Behind a slide-in drawer of electrics, this wall closes a machine cabinet 470 mm wide and 622 mm high, whose side walls end 30 mm short of the rear face. Heights are from the cabinet's lower edge, widths from its centreline. The drawer has its own rear wall, 370 mm wide and reaching from 391.5 to 558 mm, 4.5 mm inside the cabinet's rear face. Its plugs, fan opening and earth studs lie within 170 mm of the centreline and between 420 and 540 mm high, and must be reached from behind. The drawer leaves toward the front. An M4 earth lead starts from a drawer stud 160 mm left of centre, seen from behind, at 425 mm, and must bond the cabinet. The room has metal dust; 150 walls are made a year.

Connectors have to be reachable with little room left for dust to enter, so the wall gets one window that the drawer's own wall overlaps.

- The window is 354 × 148.5 mm, from 401.5 to 550 mm high. It clears the whole connector field, and the drawer wall laps it by 8 mm at the sides and the top.
- Its corners have a 5 mm radius.
- The wall is 1.5 mm DC01, laser cut, with 30 mm returns bent to meet the side walls.
- A 4.5 mm hole for the earth stud sits 205 mm left of centre at 425 mm high. That is near the middle of the land beside the window and 45 mm from the drawer's stud, so the lead is short.
- Powder coat would insulate the joint, so a 16 mm patch round the hole is masked on both faces.

CAD program (build123d, mm):

```python
"""Cabinet rear."""

import collections
import math
from build123d import *

Y = Vector(0, 1, 0)
Z = Vector(0, 0, 1)


def both(size, middle=0):
    return middle - size, middle + size


SHEET = 1.5
PLATE = 2
EDGE_BREAK = 0.3  # on sheets that hands meet and that are too large for the tumbler
CLEAR = {3: 3.4, 4: 4.5, 5: 5.5, 6: 6.6, 8: 9, 10: 11, 12: 13.5}
CAB_W, CAB_H, CAB_FLANGE = 470, 622, 30
PANEL_Z = 390
EARTH_AT = Vector(-205, 0, 425)
WALL_W, WALL_H, WALL_LAP = 370, 168, 8  # the drawer's rear wall, which laps the window; its top is WALL_H above PANEL_Z
BACK_TOP = SHEET + PLATE


def rods(d, spots, way, length, mode=Mode.ADD):
    with Locations(*[Plane(p, z_dir=way).location for p in spots]):
        Cylinder(d / 2, length, align=(Align.CENTER, Align.CENTER, Align.MIN), mode=mode)


def drill(d, spots, way, depth):
    rods(d, spots, way, depth, Mode.SUBTRACT)


def outline(plane, corners):
    """A sketch through corners (x, y) or (x, y, radius)."""
    with BuildSketch(plane) as sketch:
        Polygon(*[c[:2] for c in corners], align=None)
        for r in {c[2] for c in corners if len(c) > 2}:
            fillet([sketch.vertices().sort_by_distance((*c[:2], 0))[0] for c in corners if c[2:] == (r,)], r)
    return sketch.sketch


def square(xs, ys, r=0):
    return [(x, y, r) if r else (x, y) for x, y in ((xs[0], ys[0]), (xs[1], ys[0]), (xs[1], ys[1]), (xs[0], ys[1]))]


def oblong(plane, xs, ys, r=0):
    return outline(plane, square(xs, ys, r))


def legs(points):
    """Along each leg of a line, and to its left."""
    ways = [(Vector(*b[:2]) - Vector(*a[:2])).normalized() for a, b in zip(points, points[1:])]
    return ways, [Z.cross(way) for way in ways]


def section(plane, points, t):
    """Bent sheet seen on edge: one skin runs through the points, the metal lies to their left. The inside radius is t, or a point's third number."""
    ways, lefts = legs(points)
    near, far = [points[0]], [tuple(Vector(*points[0]) + lefts[0] * t)[:2]]
    for k, point in enumerate(points[1:-1]):
        r, inward = (*point[2:], t)[0], ways[k].cross(ways[k + 1]).Z > 0
        mitre = (lefts[k] + lefts[k + 1]) * (t / (1 + lefts[k].dot(lefts[k + 1])))
        near.append((*point[:2], r + t * inward))
        far.append((*tuple(Vector(*point[:2]) + mitre)[:2], r + t * (not inward)))
    return outline(plane, [*near, points[-1], tuple(Vector(*points[-1]) + lefts[-1] * t)[:2], *far[::-1]])


def bent(plane, points, t, span):
    """That section, from one end of span to the other along the plane's normal."""
    extrude(section(plane.offset(span[0]), points, t), span[1] - span[0], plane.z_dir)


def break_edges(sheet, t, size, where=None):
    """Chamfers a sheet's cut faces against both skins: those asked for, or all but the short ends in a folded corner. With size 0 it stays as the laser leaves it."""
    if size:
        meeting = collections.Counter(vertex for edge in sheet.edges() for vertex in edge.vertices())
        cuts = sheet.faces().filter_by(lambda face: any(math.isclose(edge.length, t, abs_tol=0.01) for edge in face.edges()))
        chosen = cuts.filter_by(where or (lambda face: face.area > 60 * t or all(meeting[vertex] < 4 for vertex in face.vertices())))
        on_skins = set((sheet.faces() - cuts).edges())
        chamfer([edge for edge in chosen.edges() if edge in on_skins], size)


PLAN = Plane.XY
FACE = Plane.XZ


def cabinet_wall():
    bent(PLAN, [(-CAB_W / 2, CAB_FLANGE), (-CAB_W / 2, 0), (CAB_W / 2, 0), (CAB_W / 2, CAB_FLANGE)], SHEET, (0, CAB_H))


def window(xs, zs, r=1):
    extrude(oblong(FACE, xs, zs, r), SHEET, Y, mode=Mode.SUBTRACT)


edge = EDGE_BREAK

with BuildPart() as rear:
    cabinet_wall()
    window(both(WALL_W / 2 - WALL_LAP), (PANEL_Z + BACK_TOP + WALL_LAP, PANEL_Z + WALL_H - WALL_LAP), 5)  # for the drawer's plugs and fan
    break_edges(rear, SHEET, edge)
    drill(CLEAR[4], [EARTH_AT], Y, SHEET)  # a patch of 16 mm round it is left bare on both faces

result = rear.part
```
